Radio noise must not pass between a pluggable module and the mouth of its cage, 14 x 8.95 mm inside, so a springy ring on the module has to touch the cage on all four sides with 4 to 9 N each. The module's body is 13.55 x 8.55, with a neck of 13.31 x 8.31 from 3.45 to 8.9 mm behind the cage stop and a deeper relief ahead of that; on top, two pockets 1.7 wide and 0.45 deep lie 4.45 either side of the centre, 5.15 to 6.45 behind the stop. Underneath, a raised land 5.1 wide on the centre line must stay free for the latch. The ring goes on after the body is screwed together, must not slide off during repeated plugging at 0 to 70 °C, and is needed 200,000 times a year.

Sliding contact with a set force asks for spring metal: 301 stainless strip, blanked and formed in a progressive die, then wrapped round a mandrel. The ring stays open underneath, 5.7 wide, so it clears the land and can be sprung over the body.

There are six fingers on top, four a side and two on each lower flange. Their crests stand 0.45 out on top and below and 0.48 at the sides, so a nominal cage presses each side row in by about 0.26. Strip of 0.12 gives an estimated 4.3 to 4.8 N a side, still to be tested; stiffness goes with the cube of thickness, so 0.10 would fall under 4 N. The tips slope back inward, so they don't catch.

Corners are bent to 0.48, four thicknesses, and the slots between the fingers end round, to spare the roots. Two tabs dip 0.35 into the pockets and bear on their front walls when the cage drags the ring forward.

CAD program (CadQuery, mm):

```python
"""EMI spring collar."""

from math import cos, radians, sin
import cadquery as cq

WIDTH = 13.55
HEIGHT = 8.55
STRIP, COLLAR_END = 0.12, 8.9  # the strip's gauge gives the fingers the force that SFF-8432 asks
BEND_R = 4 * STRIP
BAND_Y, ROOT_Y, CREST_Y, TIP_L, TIP_R = 4.1, 4, 1.35, 1.05, 0.4
FLAT_RISE, SIDE_RISE, FLAT_FALL, SIDE_FALL = 0.45, 0.5, 4, 20  # the crests' height and the tips' slope: on top and underneath, and at the sides
TOP_FINGERS, TOP_PITCH, TOP_FINGER_W = 6, 2.1, 1.7
SIDE_FINGERS, SIDE_PITCH, SIDE_FINGER_W = 4, 1.95, 1.45
LOW_FINGERS, LOW_PITCH, LOW_FINGER_W, LOW_X = 2, 1.8, 1.5, 4.5  # on each bottom flange
FLANGE_X = LOW_X - (LOW_PITCH + LOW_FINGER_W) / 2
TAB_X = 4.45
TAB_W = 1.4
TAB_Y = (5.15, 6.3)
TAB_ANGLE = 18
TAB_SLIT = 0.15


def block(width, y, z, x=0):
    """A box between two y and two z."""
    return cq.Workplane("XY", origin=(x, sum(y) / 2, sum(z) / 2)).box(width, y[1] - y[0], z[1] - z[0])


def finger(width, rise, fall):
    """One spring finger of the collar, on a face at z = 0."""
    mid, tip_y, drop = -STRIP / 2, CREST_Y - TIP_L * cos(radians(fall)), TIP_L * sin(radians(fall))
    centreline = cq.Wire.makePolygon(
        [(0, BAND_Y, mid), (0, ROOT_Y, mid), (0, CREST_Y, rise + mid), (0, tip_y, rise - drop + mid)]
    ).fillet(BEND_R + STRIP / 2)
    outline = block(width, (tip_y, BAND_Y), (-1, 1)).edges("|Z and <Y").fillet(TIP_R)
    return (
        cq.Workplane("YZ")
        .add(centreline)
        .toPending()
        .offset2D(STRIP / 2, "intersection")
        .extrude(width / 2, both=True)
        .intersect(outline)
        .val()
    )


rows = [(cq.Location((0, 0, HEIGHT)), TOP_FINGERS, TOP_PITCH, TOP_FINGER_W, FLAT_RISE, FLAT_FALL)]
for way in (-1, 1):
    rows.append((cq.Location((way * WIDTH / 2, 0, HEIGHT / 2), (0, way * 90, 0)), SIDE_FINGERS, SIDE_PITCH, SIDE_FINGER_W, SIDE_RISE, SIDE_FALL))
    rows.append((cq.Location((way * LOW_X, 0, 0), (0, 180, 0)), LOW_FINGERS, LOW_PITCH, LOW_FINGER_W, FLAT_RISE, FLAT_FALL))

inside = (
    block(WIDTH - 2 * STRIP, (BAND_Y, COLLAR_END), (STRIP, HEIGHT - STRIP))
    .edges("|Y")
    .fillet(BEND_R)
)
part = (
    block(WIDTH, (BAND_Y, COLLAR_END), (0, HEIGHT))
    .edges("|Y")
    .fillet(BEND_R + STRIP)
    .cut(inside)
    .cut(block(2 * FLANGE_X, (BAND_Y, COLLAR_END), (-0.5, 0.5)))
)

for face, count, pitch, width, rise, fall in rows:
    plane = cq.Plane(face)
    slots = (
        cq.Workplane(plane)
        .center(0, BAND_Y)
        .rarray(pitch, 1, count - 1, 1)
        .circle((pitch - width) / 2)
        .extrude(2 * STRIP, both=True)
    )
    spring = finger(width, rise, fall)
    fingers = (
        cq.Workplane(plane)
        .rarray(pitch, 1, count, 1)
        .eachpoint(lambda loc: spring.moved(loc), True)
    )
    part = part.cut(slots).union(fingers)

# Two tabs that dip into the housing's pockets
for x in (-TAB_X, TAB_X):
    tab = (
        block(TAB_W, (TAB_Y[0] - TAB_Y[1], 0), (-STRIP, 0))
        .rotate((0, 0, 0), (1, 0, 0), TAB_ANGLE)
        .translate((x, TAB_Y[1], HEIGHT))
    )
    part = (
        part.cut(block(TAB_W + 2 * TAB_SLIT, (TAB_Y[0] - TAB_SLIT, TAB_Y[1] + TAB_SLIT), (HEIGHT - 1, HEIGHT), x))
        .union(block(TAB_W, (TAB_Y[1], TAB_Y[1] + TAB_SLIT), (HEIGHT - STRIP, HEIGHT), x))
        .union(tab)
    )

result = part
```
